- Spreads the grip of six screws over the centre of a thin steel cup, from inside.
- Datum: the cup's inner floor; distances run toward the open end.
- Cup: stiff boss 11.6 mm across, with a 0.10 to 0.15 mm diaphragm flexing beyond it.
- Spigot through the centre: 4.996 mm to distance 1.0, tapering to 3.996 at 1.5.
- Screws: M2 x 6, heads 3.8 wide and 2 high, on an 8.6 circle at 70 degrees and on in steps of 56. Their threads start 2.6 behind the floor. Each pulls 1,350 N.
- Dowel: 2 mm, at 30 degrees on that circle, standing 0.8 out of the floor. It must not work loose.
- A shaft hub spins at distance 4.0.
- The joint carries 3.3 N m. Greased.
- 1,500 a year.

The diaphragm next to the boss is the part to protect. The ring is 12.6 mm across with a 0.5 mm round on the cup side, so its flat face ends at 11.6 mm, level with the boss, and no sharp edge touches the flexing metal.

A thickness of 1.4 mm leaves 6 - 1.4 - 2.6 = 2.0 mm of screw in the thread. With the 2 mm heads, 0.6 mm of air remains to the spinning hub.

The dowel hole is a blind pocket 0.95 mm deep. It leaves 0.15 mm over the dowel's end and a 0.45 mm floor that shuts the dowel in. It also means that the ring fits only one way up, with the round toward the cup.

The 5.1 mm bore sits loosely on the spigot because nothing is centred by this ring. C45 is enough for plain clamping. It is turned from bar, drilled while still on its stub, faced and tumbled. The dowel's pocket is end-milled flat on the same stub, because the point of a common 118 degree drill is 0.66 mm long and would break through the 0.45 mm floor.

The part in FreeCAD (millimetres):

```python
"""Clamp ring, cup side up: the screws' heads bear at z = 0, the cup's inner floor lies at z = 1.4, and the cup's open end is toward -z."""

import math
import FreeCAD as App
import Part
from FreeCAD import Vector

EDGE = 0.2
RACE_RING_T = 1.8
SPIGOT_D = 5
BOSS_D = 11.6
BOSS_T = 0.8
CLAMP_T, CLAMP_ROUND, CLAMP_BORE = 1.4, 0.5, SPIGOT_D + 0.1
CLAMP_D = BOSS_D + 2 * CLAMP_ROUND
CUP_PCD = 8.6
CUP_HOLE = 2.2
DOWEL_L = 6
DOWEL_HOLE_L = 2.6
DOWEL_ANGLE = 30
CUP_SCREW_ANGLES = [DOWEL_ANGLE + 40 + 56 * k for k in range(6)]  # with a wider gap for the dowel
CLAMP_POCKET_L = DOWEL_L - DOWEL_HOLE_L - RACE_RING_T - BOSS_T + 0.15  # blind: it shuts the dowel in, and the ring fits one way up only


def on_circle(pcd, angles):
    return [(pcd / 2 * math.cos(math.radians(a)), pcd / 2 * math.sin(math.radians(a))) for a in angles]


DOWEL_AT = on_circle(CUP_PCD, [DOWEL_ANGLE])[0]


def rim(part, d, z):
    """The round edge of diameter d at height z."""
    return [e for e in part.Edges if isinstance(e.Curve, Part.Circle) and abs(e.Curve.Radius - d / 2) < 1e-4 and (e.Curve.Center - Vector(0, 0, z)).Length < 1e-4]


ring = Part.makeCylinder(CLAMP_D / 2, CLAMP_T)
ring = ring.makeFillet(CLAMP_ROUND, rim(ring, CLAMP_D, CLAMP_T))  # it bears on the boss only, with no sharp edge next to the diaphragm
ring = ring.cut(Part.makeCylinder(CLAMP_BORE / 2, CLAMP_T + 2, Vector(0, 0, -1)))
ring = ring.makeChamfer(EDGE, rim(ring, CLAMP_BORE, CLAMP_T))

holes = [Part.makeCylinder(CUP_HOLE / 2, CLAMP_T + 2, Vector(x, y, -1)) for x, y in on_circle(CUP_PCD, CUP_SCREW_ANGLES)]
holes.append(Part.makeCylinder(CUP_HOLE / 2, CLAMP_POCKET_L + 1, Vector(*DOWEL_AT, CLAMP_T - CLAMP_POCKET_L)))
ring = ring.cut(holes)

result = ring
Part.show(result)
```
